- Joins two links of a slender arm as a universal joint.
- Datum: arm axis X, at hinge A. Hinge A runs along Y at x = 0, z = 5.2. Hinge B runs along Z at x = −11, y = 5.2.
- Each hinge: a 2 mm steel shaft with a flat 0.7 mm from its centre, which must turn with this part.
- The neighbours' lugs leave 11 mm between them, centred on the arm axis. The shaft's bushes in them stand 0.14 mm proud on the inside.
- A bevel wheel sits on each shaft, up to 4.08 mm to one side of the arm axis. Its rim ends press on a face 4 mm from the hinge.
- A pinion on the neighbour drives each wheel. It is 5.9 mm across, its axis square to the hinge and midway between the lugs, its teeth 3.8 to 5.4 mm from the hinge.
- Swing at each hinge: 115° towards the hinge's side of the arm, 57° away.
- Torque: 0.25 N·m peak.
- A bundle of lines, 5.2 × 3.6 mm, passes through, opposite the hinges.
- Arm diameter 20 mm; every gram loads the joints behind.
- Dry; 60 a year.

Two hinges 11 mm apart, each with a wheel face at 4 mm, leave 3 mm of length for the hoop. With so little metal I take 7075-T6, milled from a turned blank 20 mm across.

The hoop is bored to 17.8 mm, which leaves the lines their way, and stays solid near the hinges, where the wheels press. Two lugs 1.2 mm thick stand on each side, their outer faces 10.6 mm apart, so they clear the neighbour's by 0.2 mm a side, and the bushes in those by 0.06 mm.

One lug of each pair has a flatted bore and turns with the shaft; the other is round. The round bore's mouth is chamfered for the shaft to enter.

Swing shapes the rest. Opposite each hinge the hoop's face slopes back by 7° for the 57° side. A 1 mm notch between the lugs of each pair clears the pinion at 115°, and the inner corner of each lug's end is rounded to 2 mm.

The part in CadQuery (millimetres):

```python
"""Connecting ring."""

import math
import cadquery as cq

ARM_D = 20
SPAN = 11
OFFSET = 5.2  # hinges lie this far off the centre line
RING_FACE, RING_BORE, RING_BEVEL, RING_BOSS, RING_CORNER = 4, 17.8, 7, 3.2, 1.6
RING_LUG_IN, RING_LUG_OUT, RING_LUG_END, RING_LUG_ROUND = 4.1, 5.3, 2, 2
RING_SEAT, RING_ARCH = 2.3, 8.2  # the boss on which both wheels bear, and the arch between two lugs
RING_NOTCH = 1  # relief for the pinion at 115 degrees
SHAFT_D = 2
SHAFT_FLAT = 0.7
BORE_LEAD = 0.25


def ring_flip(body):
    """Half a turn about the line midway between Y and Z, through the middle of the ring."""
    return body.rotate((-SPAN / 2, 0, 0), (-SPAN / 2, 1, 1), 180)


def ring_opening():
    r = RING_BORE / 2
    rim = math.sqrt(r**2 - RING_BOSS**2)
    return (
        cq.Workplane("YZ", origin=(RING_FACE - SPAN, 0, 0))
        .moveTo(-rim, RING_BOSS)
        .threePointArc((-r * math.sqrt(0.5), -r * math.sqrt(0.5)), (RING_BOSS, -rim))
        .lineTo(RING_BOSS, -RING_BOSS)
        .lineTo(RING_ARCH, -RING_BOSS)
        .lineTo(RING_ARCH, RING_SEAT)
        .lineTo(RING_SEAT, RING_SEAT)
        .lineTo(RING_SEAT, RING_ARCH)
        .lineTo(-RING_BOSS, RING_ARCH)
        .lineTo(-RING_BOSS, RING_BOSS)
        .close()
        .extrude(SPAN - 2 * RING_FACE)
        .edges("|X")
        .filter(lambda e: math.hypot(e.Center().y, e.Center().z) < 2 * RING_BOSS)
        .fillet(RING_LUG_IN - RING_BOSS - 0.1)
        .edges("|X")
        .filter(lambda e: math.hypot(e.Center().y, e.Center().z) > RING_ARCH)
        .fillet(RING_CORNER)
    )


def ring_lugs():
    base = cq.Workplane("YZ", origin=(-RING_FACE, 0, 0))
    length = RING_FACE + RING_LUG_END
    middle = (RING_LUG_IN + RING_LUG_OUT) / 2
    height = (RING_BOSS + ARM_D / 2) / 2
    lugs = (
        base.pushPoints([(-middle, height), (middle, height)])
        .rect(RING_LUG_OUT - RING_LUG_IN, ARM_D / 2 - RING_BOSS)
        .extrude(length)
        .intersect(base.circle(ARM_D / 2).extrude(length))
        .faces(">X")
        .edges("<Z")
        .fillet(RING_LUG_ROUND)
    )

    hinge = cq.Workplane("XZ", origin=(0, 0, OFFSET))
    half_flat = math.sqrt((SHAFT_D / 2) ** 2 - SHAFT_FLAT**2)
    flatted = (
        hinge.moveTo(SHAFT_FLAT, half_flat)
        .threePointArc((-SHAFT_D / 2, 0), (SHAFT_FLAT, -half_flat))
        .close()
        .extrude(-ARM_D / 2)
    )
    pin = hinge.circle(SHAFT_D / 2).extrude(ARM_D / 2)
    return (
        lugs.cut(flatted)
        .cut(pin)
        .faces("<Y")
        .edges(cq.selectors.RadiusNthSelector(0))
        .chamfer(BORE_LEAD)
    )


def ring_reliefs():
    bevel = (
        cq.Workplane("XZ")
        .polyline([
            (-RING_FACE, 0),
            (-RING_FACE, -11),
            (-RING_FACE - 11 * math.tan(math.radians(RING_BEVEL)), -11),
        ])
        .close()
        .extrude(ARM_D, both=True)
    )
    notch = (
        cq.Workplane("XY")
        .box(2 * RING_NOTCH, 2 * RING_SEAT - 0.1, ARM_D / 2)
        .translate((-RING_FACE, 0, ARM_D / 2))
    )
    return bevel.union(notch)


reliefs = ring_reliefs()
lugs = ring_lugs()

ring = (
    cq.Workplane("YZ", origin=(RING_FACE - SPAN, 0, 0))
    .circle(ARM_D / 2)
    .extrude(SPAN - 2 * RING_FACE)
    .cut(ring_opening())
    .cut(reliefs)
    .cut(ring_flip(reliefs))
    .union(lugs)
    .union(ring_flip(lugs))
)

result = ring
```
